Job: hold a landing camera and a laser rangefinder under a drone's cargo floor, both looking straight down through windows in the belly.

Positions are from the middle of the floor, with y across the aircraft. Three 8 mm rails run along x at y = -120, 0 and 120, their undersides level. All three have an M3 thread at x = 0. The camera (32 x 32 mm, 35 g) sits at y = 42, the rangefinder (40 along x by 26 mm, 22 g) at y = 90. Each has two M3 threads in its back, at x = ±11. Their backs belong 2 to 4 mm below the rails.

Frames hang down at y = ±124, and brackets near both ends leave a gap 52 mm wide about x = 0. Expect rotor vibration and 2 g jolts. Make 20 sets a year.

Two light sensors need a flat, steady seat close under the rails. I rout it from 2 mm phenolic laminate, which is light and needs no tool.

The plate is 247 mm long and spans all three rails. The space between the frames is 248 mm, and a plate of that length, if cut slightly long, would hold a frame off its rails. This one has 0.5 mm free at each end. It is screwed to all three rails. A shorter plate on one rail would hang free at the sensors and shake.

The middle screw holds the plate up to its rail. Without it, and with ends that can tilt, the camera alone would bend a plate 48 mm wide throughout down by 0.69 × 78² × 162² / (3 × 7000 × 32 × 240) = 0.7 mm at 2 g. The narrow end would make that about 0.9 mm, and the plate could knock against the rail. The screw halves the span, which leaves 0.69 × 42² × 78² / (3 × 7000 × 32 × 120) = 0.1 mm.

Under the sensors it is 48 mm wide, covering the 40 mm rangefinder and passing the 52 mm gap. Beyond the camera it narrows to 18 mm, because that end only carries one screw.

Strength is no issue. Both sensors weigh 1.1 N at 2 g. Even in the middle of a 120 mm span, and on the narrow section, that gives 1.1 × 30 / 12 = 2.8 MPa.

All seven holes are 3.4 mm. The sensors' screws go in from above, between the rails.

The part in CadQuery (millimetres):

```python
"""Sensor plate. X and Y are from the middle of the floor; z = 0 is the rails' underside, and the plate lies below it."""

import cadquery as cq

M3_CLEAR = 3.4
THIN = 2
BAY_Y = 124
RAIL = 8
RAIL_Y = BAY_Y - RAIL / 2
PLATE_END = BAY_Y - 0.5  # clear of the frames
SENSOR_PLATE_W, CAMERA_Y, RANGER_Y, SENSOR_SCREW = 48, 42, 90, 11
SIDES = (1, -1)


def left_and_right(half):
    return half + [(-x, y) for x, y in half[::-1] if x]


SENSOR_SCREWS = [(s * SENSOR_SCREW, y) for y in (CAMERA_Y, RANGER_Y) for s in SIDES]

plate = (
    cq.Workplane("XY")
    .polyline(left_and_right([(SENSOR_PLATE_W / 2, PLATE_END), (SENSOR_PLATE_W / 2, 14), (9, -20), (9, -PLATE_END)]))
    .close()
    .extrude(-THIN)
    .edges("|Z and (not (<Y or >Y))")
    .fillet(10)
    .edges("|Z and (<Y or >Y)")
    .fillet(4)
    .faces(">Z")
    .workplane(origin=(0, 0, 0))
    .pushPoints(SENSOR_SCREWS + [(0, RAIL_Y), (0, 0), (0, -RAIL_Y)])  # the last three are for the rails
    .hole(M3_CLEAR)
)

result = plate
```
